Close the right battery pack of a survey drone, 120 a year, no moulds. Measure in mm from the deck's middle: x right, y to the tail, z up.

The tray below spans x 4.5 to 71 and y −76 to 79, outer corners rounded 8. It ends at z 23 with a lip 2 high, set 1.45 in. The pack slides forward between a spine at x 4 and a roof at z 45.

Inside, the cells fill x 7.5 to 64.5, y −49 to 73, up to z 41.3, and mustn't creep forward; only the middle 45 of their front carries tabs. A tab board, 1.6 thick, stands in front, its rear face at y −56, its top at z 41.5.

The lead boot snaps into an 11 x 9.6 hole in the front, at x 55, z 31, and grips a 1.2 wall. Behind, a turn-button 8 wide lies level at z 36, out to x 12. It presses with 4 N, lifts 3.5, and mustn't turn by itself.

Ribs, a groove and a side opening in one thin shell would need slides in a mould, so I print it in PA12 by laser sintering. The wall is 1.2 mm all round, as the boot wants, and the top ends at z 44, 1 mm under the roof.

Two ribs stand 0.3 mm in front of the cells. They catch the stack by its shoulders and leave 46 mm between them for the tabs. They start 2.3 mm above the seam, so the tray's lip passes. Two short ribs under the top form a 2.2 mm groove, which overlaps the tab board's upper edge by 2 mm and keeps it upright.

On the back, two ribs 2.5 mm high lie 8.8 mm apart, either side of the turn-button. It can't turn between them, but its 3.5 mm lift clears them by 1 mm. A 0.8 mm chamfer on the inner front corner leads the pack in beside the spine.

The part in CadQuery (millimetres):

```python
"""Right pack lid."""

import cadquery as cq

SIDES = (-1, 1)
BOARD_T = 1.6
PACK_X, PACK_Y, PACK_Z, PACK_SEAM, PACK_WALL, PACK_R = (4.5, 71), (-76, 79), (2, 44), 23, 1.2, 8
CELL = (57, 122, 6.1)
CELL_AT = (36, 12)
CELL_FRONT = CELL_AT[1] - CELL[1] / 2
TERRACE = (45, 4, 0.6)
TAB_BOARD_Y = CELL_FRONT - 7
CELL_STOP = 2
OUTLET = (11, 9.6)
OUTLET_AT = (55, 31)
KEEPER = (24, 8, 4.5)
KEEPER_Z = 36
KEEPER_RIB = (9.5, 2.5, 2)


def block(xs, ys, zs):
    size = [abs(b - a) for a, b in (xs, ys, zs)]
    return cq.Workplane("XY").box(*size, centered=False).translate((min(xs), min(ys), min(zs)))


def pack_body(inset):
    return (
        block(
            (PACK_X[0] + inset, PACK_X[1] - inset),
            (PACK_Y[0] + inset, PACK_Y[1] - inset),
            (PACK_Z[0] + inset, PACK_Z[1] - inset),
        )
        .edges(">X or (|X and <Y)")
        .fillet(PACK_R - inset)
    )


def pack_shell(low, high):
    """The case between two heights."""
    x, y = PACK_X[0], PACK_Y[0]
    lead_in = cq.Workplane("XY").polyline([(x, y), (x + 0.8, y), (x, y + 0.8)]).close().extrude(PACK_Z[1])
    shell = (
        pack_body(0)
        .cut(pack_body(PACK_WALL))
        .intersect(block((0, 100), (-100, 100), (low, high)))
        .cut(lead_in)
    )

    stop = (CELL_FRONT - 0.3 - CELL_STOP, CELL_FRONT - 0.3)
    ribs = cq.Workplane("XY")
    for s in SIDES:
        xs = (CELL_AT[0] + s * (TERRACE[0] / 2 + 0.5), CELL_AT[0] + s * CELL[0])
        ribs = ribs.add(block(xs, stop, (low + 2.3, high)))
    for y in (TAB_BOARD_Y + 0.3, TAB_BOARD_Y - BOARD_T - 1.5):  # a groove for the tab board's edge
        ribs = ribs.add(block((CELL_AT[0] - 4, CELL_AT[0] + 4), (y, y + 1.2), (PACK_Z[1] - 4.5, PACK_Z[1])))

    limit = pack_body(PACK_WALL / 2)
    for rib in ribs.vals():
        shell = shell.union(cq.Workplane(obj=rib).intersect(limit))
    return shell


def make_pack_lid_right():
    x, z = OUTLET_AT
    lid = pack_shell(PACK_SEAM, 100).cut(
        block(
            (x - OUTLET[0] / 2, x + OUTLET[0] / 2),
            (PACK_Y[0], PACK_Y[0] + 3),
            (z - OUTLET[1] / 2, z + OUTLET[1] / 2),
        )
    )
    for s in SIDES:
        flank = KEEPER_Z + s * (KEEPER[1] / 2 + 0.4)
        lid = lid.union(
            block(
                (PACK_X[0], PACK_X[0] + KEEPER_RIB[0]),
                (PACK_Y[1], PACK_Y[1] + KEEPER_RIB[1]),
                (flank, flank + s * KEEPER_RIB[2]),
            )
        )
    return lid


result = make_pack_lid_right()
```
